A mower's cutting head swings 44 degrees about a hollow member, inside which a 38 mm drive shaft turns in two bearings of 30 × 62 × 16 mm; 200 a year, in dust and wet. From the right bearing's outer face, the left bearing's outer face lies 787 mm away, and two greased split blocks, 35 mm wide with 72.3 mm bores, are centred at 38 and 364 mm. Plates to be welded on lie at 56 to 66, 176 to 186, 216 to 226 and 336 to 346 mm, and a side wall at 732 to 738 mm; a cylinder pushes on the two middle plates with 12.6 kN. The bearings' outer rings must be free to slide by 0.5 mm in all, each backed by a 62 × 50 × 3 mm support ring.

The member is a bearing housing, a journal and a weld base at once. Heavy S235 pipe, 73 mm outside with a 59 mm bore, comes close to all three and welds well; solid bar would have to be bored through 787 mm.

The right 385 mm are turned to 72 mm in one cut. Both blocks run on this length, so their journals are truly in line, with 0.3 mm of play. The four inner plates slide over it from the right end, and the rest stays at pipe size for the side wall.

Each end is bored to 62.02 mm for a sliding bearing, 19.25 mm deep: bearing, support ring and half of the 0.5 mm float. The pipe's own bore leaves a 1.5 mm step, and the support ring spreads the thrust onto it.

Between the blocks, half of 12.6 kN acts 143 mm from the middle plates. That is 900 N m, or 45 MPa in the 72 × 59 mm section.

The model, in OpenSCAD:

```openscad
// Pivot tube. z = 0 is its right end, from which it is turned to beyond the left pivot block. The bearings' outer rings slide in it.

$fn = 96;

LEAD_IN = 0.8;
BEARING_SLIP = 0.01;
RIGHT_PULLEY_X = -201;
LEFT_PULLEY_X = 586;
CROSS_BEARING = [30, 62, 16];
SUPPORT_RING = [62, 50, 3];
END_FLOAT = 0.5;
PIVOT_TUBE_D = 73.025;  // 2-1/2 inch pipe, schedule 80
PIVOT_TUBE_BORE = 59;
PIVOT_JOURNAL = 72;
PIVOT_JOURNAL_L = 385;

SEAT_DEPTH = CROSS_BEARING[2] + SUPPORT_RING[2] + END_FLOAT / 2;

r = PIVOT_TUBE_D / 2;
ri = PIVOT_TUBE_BORE / 2;
seat_r = CROSS_BEARING[1] / 2 + BEARING_SLIP;
journal = PIVOT_JOURNAL / 2;
length = LEFT_PULLEY_X - RIGHT_PULLEY_X;

// Half section (r, z) of an end, from the bore to the outside.
function end(outside) = [
    [ri, SEAT_DEPTH],
    [seat_r, SEAT_DEPTH],
    [seat_r, LEAD_IN],
    [seat_r + LEAD_IN, 0],
    [outside - LEAD_IN, 0],
    [outside, LEAD_IN]
];

right_end = end(journal);
left_end = end(r);

rotate_extrude()
    polygon(concat(
        right_end,
        [[journal, PIVOT_JOURNAL_L], [r, PIVOT_JOURNAL_L + 1]],
        [for (k = [len(left_end) - 1 : -1 : 0]) [left_end[k][0], length - left_end[k][1]]]
    ));
```
